This part closes the front, the step and the floor of a welded tank for SF6 switchgear. Positions are x from the tank's middle, y from the unit's front and z from the ground, in mm.

- End plates stand at x = ±991. The roof lies on the front at z = 1,312, and the back plate starts at y = 785.
- Outer faces: y = 245 above z = 675; y = 392 below it; floor z = 495.
- In each of four bays (middles at ±250 and ±750): shaft housings of 45 mm at (3, 1,232) and (85, 822) from the middle; a seat of 366 × 110 mm for three 630 A bushings, centred at z = 580; an earth pin of 40 mm through the step at x = 46, y = 297.
- Gas stubs of 16 mm at (−935, 1,231) and (−860, 1,075); a burst flange of 150 mm in the floor at (−250, 655).
- Bulkheads at x = 0 and ±500 support it, with bars at z = 915 and 1,130 on the front and at y = 565 on the floor.
- Inside pressure 0.4 bar in service; the closed tank is pumped down before it is filled. Gas-tight for 30 years, indoors.
- 200 a year.

Every joint in this wall is a possible leak, so front, step, bushing wall and floor are one sheet with three folds. Flat, it measures 1,982 mm by less than 1.4 m. It needs gas-tight welds only round its edges and its fittings.

I choose stainless 304: it welds cleanly, needs no paint, and doesn't heat up round the bushings' current as magnetic steel would. The thickness follows from the largest panel between supports, 240 × 500 mm. At 3 mm its stress is about 0.5 × 0.04 × 240² / 3² = 128 MPa, against a proof stress of about 210.

The wall doesn't stand being pumped down in the open: the air's 1 bar would bring 0.5 × 0.1 × 240² / 3² = 320 MPa, half as much again as the proof stress, and bend it for good. So I have the tank pumped down and filled in a vacuum chamber. Tank and chamber are pumped down together, and air is let back into the chamber as the gas goes into the tank. A pressure switch between the two stops the pumps and shuts off gas and air before the difference passes 0.4 bar, so the wall sees no more than the 128 MPa of service.

The sheet is laser cut and then folded to a 4 mm inside radius. Openings for welded fittings are 0.2 mm larger in diameter than their spigots, and the seat's opening has 0.2 mm all round. The earth pin is brazed, so its hole is only 0.1 mm larger. The finished tank is passivated after welding.

CAD program (build123d, mm):

```python
"""Tank front. Front, step, bushing wall and floor in one sheet."""

import math
from build123d import *

def polar(radius, angle, about=(0, 0)):
    return (about[0] + radius * math.cos(math.radians(angle)), about[1] + radius * math.sin(math.radians(angle)))


def offset_to(spot, origin):
    return (spot[0] - origin[0], spot[1] - origin[1], *spot[2:])


def heading(start, end):
    return math.degrees(math.atan2(end[1] - start[1], end[0] - start[0]))


ORIGIN = (0, 0)
WELD_GAP = 0.2
BAY, BAY_COUNT = 500, 4
BAYS = [BAY * (n - (BAY_COUNT - 1) / 2) for n in range(BAY_COUNT)]
SHEET = 2
BEND_RADIUS = {0.8: 0.8, 1: 1, 2: 2, 3: 4, 4: 5, 5: 7, 8: 10}  # by thickness
INSIDE = (BAY_COUNT * BAY - SHEET) / 2
WALL, END_WALL = 3, 8  # the ends carry the gas pressure without ribs; the wall stands 0.4 bar, so the tank is pumped down in a vacuum chamber
TANK_Y, TANK_REAR, TANK_TOP, TANK_FLOOR, STEP_Y, STEP_Z = 245, 788, 1315, 495, 392, 675
TANK_HALF, TANK_BACK = INSIDE - END_WALL, TANK_REAR - WALL
SEAL_SPIGOT = 45
PORT_SPIGOT = 16
GAUGE = (-185, 1231)
FILLER = (-110, 1075)
BURST = (BAYS[(BAY_COUNT - 1) // 2], 655)
BURST_SPIGOT = 150
BUSHING_Z = 580
SEAT_W = 366
SEAT_H = 110
BRAZE_GAP = 0.1
EARTH_X = 46
EARTH_Y = 290
EARTH_PIN_D = 40
EARTH_OFFSET = 14
MAIN = (3, 1232)
BLADES = (85, 822)
PLANES = {"x": (Plane.YZ, 1), "y": (Plane.XZ, -1), "z": (Plane.XY, 1)}


def poly(*corners, origin=ORIGIN):
    """An outline through corners (u, v), or (u, v, radius) where they are rounded."""
    corners = [offset_to(c, origin) for c in corners]
    with BuildSketch() as outline:
        Polygon(*[c[:2] for c in corners], align=None)
        for corner in corners:
            if len(corner) > 2 and corner[2]:
                fillet(outline.vertices().sort_by_distance((*corner[:2], 0))[0], corner[2])
    return outline.sketch


def box(u0, u1, v0, v1, radius=0):
    return poly((u0, v0, radius), (u1, v0, radius), (u1, v1, radius), (u0, v1, radius))


def rect(width, height, at=ORIGIN, radius=0):
    return box(at[0] - width / 2, at[0] + width / 2, at[1] - height / 2, at[1] + height / 2, radius)


def discs(diameter, *spots, origin=ORIGIN):
    with BuildSketch() as outline:
        with Locations(*[offset_to(s, origin) for s in spots or [origin]]):
            Circle(diameter / 2)
    return outline.sketch


def pad(axis, start, end, *outlines, less=(), mode=Mode.ADD):
    """Sketches outlines square to the axis (x: y, z; y: x, z; z: x, y) and extrudes them from start to end."""
    plane, way = PLANES[axis]
    with BuildSketch(plane.offset(way * start)) as section:
        add(outlines)
        if less:
            add(less, mode=Mode.SUBTRACT)
    extrude(section.sketch, amount=way * (end - start), dir=plane.z_dir, mode=mode)


def cut(axis, start, end, *outlines, less=()):
    pad(axis, start, end, *outlines, less=less, mode=Mode.SUBTRACT)


def bent(points, thick, radius):
    """The corners of a sheet's section. The points lie on the face that is outside the first bend."""
    ways = [heading(a, b) for a, b in zip(points, points[1:])]
    turns = [0, *[(b - a + 180) % 360 - 180 for a, b in zip(ways, ways[1:])], 0]
    side, near, far = math.copysign(1, turns[1]), [], []
    for point, way, turn in zip(points, [ways[0], *ways], turns):
        outer = turn * side > 0
        near.append((*point, turn and radius + thick * outer))
        far.append((*polar(thick / math.cos(math.radians(turn / 2)), way + turn / 2 + 90 * side, point), turn and radius + thick * (not outer)))
    return [*near, *far[::-1]]


def fold(axis, start, end, *points, thick=SHEET):
    """Folded sheet, seen along the axis."""
    pad(axis, start, end, poly(*bent(points, thick, BEND_RADIUS[thick])))


def in_bays(*spots):
    return [(x + u, v) for x in BAYS for u, v in spots]


with BuildPart() as sheet:
    fold("x", -TANK_HALF, TANK_HALF, (TANK_Y, TANK_TOP - WALL), (TANK_Y, STEP_Z), (STEP_Y, STEP_Z), (STEP_Y, TANK_FLOOR), (TANK_BACK, TANK_FLOOR), thick=WALL)
    cut("y", TANK_Y, TANK_Y + WALL, discs(SEAL_SPIGOT + WELD_GAP, *in_bays(MAIN, BLADES)), discs(PORT_SPIGOT + WELD_GAP, *in_bays(GAUGE, FILLER)[:2]))
    cut("y", STEP_Y, STEP_Y + WALL, *[rect(SEAT_W + 2 * WELD_GAP, SEAT_H + 2 * WELD_GAP, (x, BUSHING_Z), 8) for x in BAYS])
    cut("z", STEP_Z, STEP_Z + WALL, discs(EARTH_PIN_D + BRAZE_GAP, *in_bays((EARTH_X, EARTH_Y + EARTH_OFFSET / 2))))
    cut("z", TANK_FLOOR, TANK_FLOOR + WALL, discs(BURST_SPIGOT + WELD_GAP, BURST))

result = sheet.part
```
